- Supports the low edge of a robot's sloping plastic deck, where people lean on it.
- Datum: middle of the steel frame, at its top face.
- It joins four 2.5 mm steel plates that run out from the frame. Two end 256 mm out, at 80 mm either side; their tops there are 13 mm below the datum. Two end 234 mm out, at 206.5 mm either side, with tops 6 mm below it. Each end is 12 mm high.
- The deck's underside lies on these plates and falls outward at 17°; nothing may stand above it.
- Load: a 250 N hand anywhere along the edge.
- It never has to come off. 400 a year.

The longest bay is 160 mm, between the two middle plates. Taken as simply supported, 250 N in its middle gives 10 N m. A strip 18 mm high and 2.5 mm thick, on edge, has a section modulus of 135 mm³, so it sees 74 MPa against 235.

It is S235 like the frame, so it welds straight on. At 18 mm it also covers the 12 mm plate ends with room for a weld below.

The four ends do not lie in one line, so the bar has a straight middle of 180 mm and two wings swept back by about 11°. The bends sit 10 mm outside the middle plates, which keeps those welds on flat metal. The wings' top edges rise toward their tips with the deck's slope. The height is taken at the bar's outer face, so no corner lifts the deck.

The part in OpenSCAD (millimetres):

```openscad
// Deck edge bar.

$fn = 96;

WAIST_Y = 128;
DECK_Z = 393;
DECK_T = 4;
DECK_SLOPE = 17;
FRAME_TOP = 362;
RIB_X = 206.5;
RIB_T = 2.5;
RIB_Y = 234;
SPINE_X = 80;
SPINE_Y = 256;
EDGE_BAR_H = 18;
eps = 0.01;

RIB_H = DECK_Z - DECK_T - FRAME_TOP;
RIB_KNEE = WAIST_Y - 3;

function rib_height(y) = RIB_H - (y - RIB_KNEE) * tan(DECK_SLOPE);

// The plan's right half: the bend, then the tip
EDGE_BAR_PLAN = [[SPINE_X + 10, SPINE_Y], [RIB_X, RIB_Y]];

root = EDGE_BAR_PLAN[0];
tip = EDGE_BAR_PLAN[1];
root_z = rib_height(root.y + RIB_T);
tip_z = rib_height(tip.y + RIB_T);

bend_r = RIB_T;  // inside radius
angle = atan2(root.y - tip.y, tip.x - root.x);
back = bend_r * tan(angle / 2);  // from the panels' corner to the start of the bend
reach = norm(tip - root);
rise = (tip_z - root_z) * back / reach;

function arc(r, from, to) =
    let (steps = ceil($fn * angle / 360))
    [for (i = [0:steps])
        let (a = from + (to - from) * i / steps)
        [-back + r * sin(a), -bend_r + r * cos(a)]];

module base() {
    width = 2 * (root.x - back);
    translate([-width / 2, root.y, root_z - EDGE_BAR_H])
        cube([width, RIB_T, EDGE_BAR_H]);
}

// The bend runs a little way into both panels
module knee() {
    outer = arc(bend_r + RIB_T, 0, angle);
    inner = arc(bend_r, angle, 0);
    away = eps * [cos(angle), -sin(angle)];
    translate([root.x, root.y, root_z - EDGE_BAR_H + rise])
        linear_extrude(EDGE_BAR_H - rise)
            polygon(concat(
                [[-back - eps, RIB_T]],
                outer,
                [outer[len(outer) - 1] + away, inner[0] + away],
                inner,
                [[-back - eps, 0]]
            ));
}

// The end panel climbs with the deck's slope
module flange() {
    translate([root.x, root.y, 0])
        rotate([0, 0, -angle])
            translate([0, RIB_T, 0])
                rotate([90, 0, 0])
                    linear_extrude(RIB_T)
                        polygon([
                            [back, root_z + rise - EDGE_BAR_H],
                            [reach, tip_z - EDGE_BAR_H],
                            [reach, tip_z],
                            [back, root_z + rise]
                        ]);
}

// Welded across the ends of ribs and spines, it carries the low edge of the deck's slope.
module sheet_deck_edge_bar() {
    union() {
        base();
        for (side = [0, 1])
            mirror([side, 0, 0]) {
                knee();
                flange();
            }
    }
}

sheet_deck_edge_bar();
```
